A small gear motor turns a robot's head through a brass pinion, which must slip at about 1 N m when someone forces the head. Design the piece that carries the pinion on the motor's shaft. The datum is the motor plate's top face, on the shaft's axis.

The shaft is 6 mm, with a flat 5.5 across over its last 12 mm, and ends 18 above the plate. Round it the motor's boss, 12 across, reaches 3 above the plate. The pinion is 11 wide with an 8 mm bore, and its lower face belongs at 11.5. On it lies a bronze washer, 24 across and 2 thick, whose 8.2 mm hole has flats 6.4 apart. Three disc springs with a 6.2 bore follow, 2.55 high together and pressing with 460 N, then an M6 lock nut 7 high.

The mating gear's top is at 20, and the washer passes over it without touching. 500 a year, indoors, running dry.

The hub is both a shaft extension and half of a friction clutch, so I turn it from C45 in one piece and blacken it. A collar 14 mm across bears under the pinion. The stem is 7.95 mm, so the pinion can turn on it when it slips.

Height matters most, because the washer must clear the mating gear. The bore is 6.02 mm and 14 deep, with a flat floor that stands on the shaft's end. That puts the collar's face at 11.5 and the washer at 22.5, which is 2.5 above the gear, with nothing to measure at assembly.

Flats 6.2 apart start 0.5 below the pinion's top and drive the washer, so both faces of the pinion rub. With 460 N, friction near 0.18 and mean radii of about 6 mm, that gives 1 N m. The end is threaded M6 and reaches past the nut. An M3 set screw in the collar bears on the shaft's flat.

CAD program (OpenSCAD, mm):

```openscad
// Pinion hub.
// Disc springs clamp the pinion between its collar and a friction washer that
// the flats drive; the end is threaded M6. Origin on the collar's upper face,
// 11.5 above the motor plate's top.

$fn = 96;

SIDES = [1, -1];  // of the stem, for its two flats
GEAR_W = 8;
PINION_HUB = 7.5;
MOTOR_BORE = 6.02;
PINION_HUB_R = 7;
PINION_W = GEAR_W + 3;
STEM_D = 7.95;
STEM_BORE_L = 14;
STEM_FLATS = PINION_W - 0.5;
STEM_THREAD = PINION_W + 1.6;
STEM_END = PINION_W + 13;
PIN_FLATS = 6.2;

THREAD_R = 3;
STEM_CHAMFER = 0.3;
END_CHAMFER = 0.6;
eps = 0.01;

// Collar, stem and threaded end, as (radius, z)
module turned_body() {
    rotate_extrude()
        polygon([
            [0, -PINION_HUB],
            [PINION_HUB_R, -PINION_HUB],
            [PINION_HUB_R, 0],
            [STEM_D / 2, 0],
            [STEM_D / 2, STEM_THREAD - STEM_CHAMFER],
            [STEM_D / 2 - STEM_CHAMFER, STEM_THREAD],
            [THREAD_R, STEM_THREAD],
            [THREAD_R, STEM_END - END_CHAMFER],
            [THREAD_R - END_CHAMFER, STEM_END],
            [0, STEM_END]
        ]);
}

module pinion_hub() {
    difference() {
        turned_body();

        // Flats on the stem
        for (s = SIDES)
            translate([s * (PIN_FLATS / 2 + 5) - 5, -10, STEM_FLATS])
                cube([10, 20, STEM_END - STEM_FLATS + eps]);

        // Bore for the motor shaft
        translate([0, 0, -PINION_HUB - eps])
            cylinder(d = MOTOR_BORE, h = STEM_BORE_L + eps);

        // Radial hole through one side of the collar
        translate([0, 0, -PINION_HUB / 2])
            rotate([90, 0, 0])
                cylinder(d = 3, h = 8);
    }
}

pinion_hub();
```
